- Shuts the air valve of a gauge until a part presses the valve's pin down. 40 a year.
- Datum: mouth of the valve seat, on its axis. The brass throat above is 3.2 mm wide, its mouth opened to 3.3 mm.
- A steel pin, 1.97 mm thick, comes down through the throat. It must be fixed to the poppet, its end 4.6 mm below the datum when shut.
- The chamber below is 8 mm wide. A narrower pocket in its floor, 5.3 mm wide, ends 11.9 mm below the datum.
- In that pocket stands a spring, 5 mm outside and 4.4 mm inside, 18 mm long when free, 0.05 N/mm. It should lift with 0.4 N when shut.
- Working travel is 3 mm down; the poppet must stop itself soon after.
- Oily air at 2 bar; the valve must shut tight without a separate seal.

Acetal is soft enough to seal on a brass edge, stands oily air and grips a pressed pin. Cone and bore are turned in one chucking, so the poppet shuts true to its pin.

The cone has 90 degrees and runs from 2.5 mm at the tip to 6 mm, so the 3.3 mm mouth meets it part way up. Around the 6 mm head the chamber leaves 22 mm² for the air.

The head's underside lies 2.1 mm below the seat. That leaves the spring 9.8 mm, and (18 - 9.8) × 0.05 = 0.41 N. A 3.9 mm tail runs down inside the coils, guides them, and ends 8.4 mm below the seat. It meets the floor after 3.5 mm, half a millimetre past the working travel.

The pin's bore is 1.9 mm, 0.07 under the pin, and 5 mm deep from the tip.

The model, in CadQuery:

```python
"""Poppet. Its 90 degree cone shuts the valve. Origin: level with the mouth of the seat"""

import cadquery as cq

LEAD_IN = 0.3  # chamfer at hole mouths and spigot ends
BLOCK_H = 16
BLOCK_Z = 11.5
VALVE_Z = BLOCK_Z + BLOCK_H
SPRING_SEAT_DEPTH = 14.9
LOWER_SPIGOT_L = 3
THROAT_SEAT_D = 3.3
PIN_STROKE = 3.5
POPPET_D, POPPET_TIP_D, POPPET_HEAD, POPPET_TAIL_D = 6, 2.5, 2.1, 3.9
POPPET_BORE, POPPET_BORE_DEPTH = 1.9, 5
SEAT_Z = VALVE_Z - LOWER_SPIGOT_L
SPRING_Z = VALVE_Z - SPRING_SEAT_DEPTH
POPPET_TIP = (THROAT_SEAT_D - POPPET_TIP_D) / 2
POPPET_L = SEAT_Z - SPRING_Z - PIN_STROKE  # from the seat down; its tail is the lower stop


def half_section(points):
    """The sketch of a turned piece, from its corners as (radius, z)."""
    return cq.Workplane("XZ").polyline(points).close()


rim = (THROAT_SEAT_D - POPPET_D) / 2
poppet = (
    half_section([
        (0, POPPET_TIP), (POPPET_TIP_D / 2, POPPET_TIP), (POPPET_D / 2, rim), (POPPET_D / 2, -POPPET_HEAD),
        (POPPET_TAIL_D / 2, -POPPET_HEAD), (POPPET_TAIL_D / 2, LEAD_IN - POPPET_L),
        (POPPET_TAIL_D / 2 - LEAD_IN, -POPPET_L), (0, -POPPET_L)])
    .revolve(360, (0, 0, 0), (0, 1, 0))
    .faces(">Z").workplane(origin=(0, 0, POPPET_TIP))
    .hole(POPPET_BORE, POPPET_BORE_DEPTH)
)

result = poppet
```
